Three of these tie the base of a benchtop robot together at front, middle and rear, 900 a year in all. Each spans 500 mm between side walls, whose M6 clearance holes lie 7 and 25 mm below the member's top, with a slip hole for a 4 mm dowel at 16 mm. Measured from mid-length, the bed of the moving table rests on top, with clearance holes for M5 at 43.5 mm either side and a dowel hole at 12 mm. Deck planks above have M5 threads at 55 and 125 mm either side. The front panel has M4 threads at 90 and 210 mm either side; the rear panel has M4 clearance holes at 0 and 160 mm either side; both rows are 7 mm below the top. An earth lead needs an M4 thread. The worst load is 120 N from the table plus a 200 N lean.

One pattern of holes serves all three positions, so there is one piece to stock and no wrong one to fit. Some holes stay empty in each place.

A plain bar is enough: 6061-T6, 3/4 x 1 1/4 inch (19.05 x 31.75 mm), sawn, squared to 500 mm and drilled. With 320 N shared by the bed's two screws, the moment 55 mm from the middle is 160 x 195 = 31 N m. Through the 5.5 mm deck hole there, the stress is about 14 MPa. The table's 120 N alone sags it by less than 0.1 mm, even if the ends are taken as free to turn.

The ends have two M6 threads, 14 mm deep, with a pressed dowel between them. Front-panel screws pass right through the 19 mm width, while the rear panel gets blind M4 threads. Deck screws also pass through, from below, so that the deck shows no heads.

CAD program (CadQuery, mm):

```python
"""Cross member. One pattern of holes serves at the front, in the middle and at the rear."""

import math
import cadquery as cq

PITCH = {3: 0.5, 4: 0.7, 5: 0.8, 6: 1.0}
CLEAR = {3: 3.4, 4: 4.5, 5: 5.5, 6: 6.6, 8: 9}
LEAD_IN = 0.5
PRESS = 0.02
DOWEL_D = 4
DOWEL_IN = 7
BASE_W = 550
DECK = 120
SIDE_W = 25
INNER_W = BASE_W - 2 * SIDE_W
PLANK_H = 22
CROSS_W, CROSS_H = 19.05, 31.75  # 3/4 x 1 1/4 inch bar
CROSS_TOP = DECK - PLANK_H
CROSS_BOLTS_Z, CROSS_DOWEL_Z = (73, 91), 82
DECK_SCREWS_X = (55, 125)
BED_SCREW_X, BED_DOWEL_X = 43.5, 12
PANEL_SCREWS_X, REAR_SCREWS_X, PANEL_SCREW_Z = (-210, -90, 90, 210), (-160, 0, 160), 91
EARTH_SCREW_X = 110


def on(body, origin, x_dir, out):
    """The body with its workplane on a flat face that looks toward out."""
    return body.copyWorkplane(cq.Workplane(cq.Plane(origin, x_dir, out)))


def dowel_seats(places, depth=DOWEL_IN + 1):
    """A fitting bore with its lead-in."""
    d = DOWEL_D - PRESS
    return places.cskHole(d, d + 2 * LEAD_IN, 90, depth)


def tapped(places, m, depth):
    """A blind thread, drilled three pitches deeper."""
    core, end = (m - PITCH[m]) / 2, depth + 3 * PITCH[m]
    hole = (
        cq.Workplane("XZ")
        .polyline([(0, 0), (m / 2, 0), (m / 2, -depth), (core, -depth), (core, -end), (0, -end - core * math.tan(math.radians(31)))])
        .close()
        .revolve(360, (0, 0, 0), (0, 1, 0))
        .val()
    )
    return places.cutEach(lambda loc: hole.moved(loc), True)


row = PANEL_SCREW_Z - CROSS_TOP
body = cq.Workplane("XY").rect(INNER_W, CROSS_W).extrude(-CROSS_H)

# ends, with local x measured upward from the base
for side in (-1, 1):
    body = on(body, (side * INNER_W / 2, 0, -CROSS_TOP), (0, 0, 1), (side, 0, 0))
    body = tapped(body.pushPoints([(z, 0) for z in CROSS_BOLTS_Z]), 6, 14)
    body = dowel_seats(body.pushPoints([(CROSS_DOWEL_Z, 0)]))

# top
body = on(body, (0, 0, 0), (1, 0, 0), (0, 0, 1))
body = dowel_seats(body.pushPoints([(BED_DOWEL_X, 0)]))
body = body.pushPoints([(s * x, 0) for s in (-1, 1) for x in DECK_SCREWS_X]).hole(CLEAR[5])
body = tapped(body.pushPoints([(-BED_SCREW_X, 0), (BED_SCREW_X, 0)]), 5, 12)

# long sides, with local x along the row of screws
body = on(body, (0, CROSS_W / 2, row), (1, 0, 0), (0, 1, 0))
body = body.pushPoints([(x, 0) for x in PANEL_SCREWS_X]).hole(CLEAR[4])
body = tapped(body.pushPoints([(x, 0) for x in REAR_SCREWS_X]), 4, 10)
body = on(body, (0, -CROSS_W / 2, row), (1, 0, 0), (0, -1, 0))
body = tapped(body.pushPoints([(EARTH_SCREW_X, 0)]), 4, 11)

result = body
```
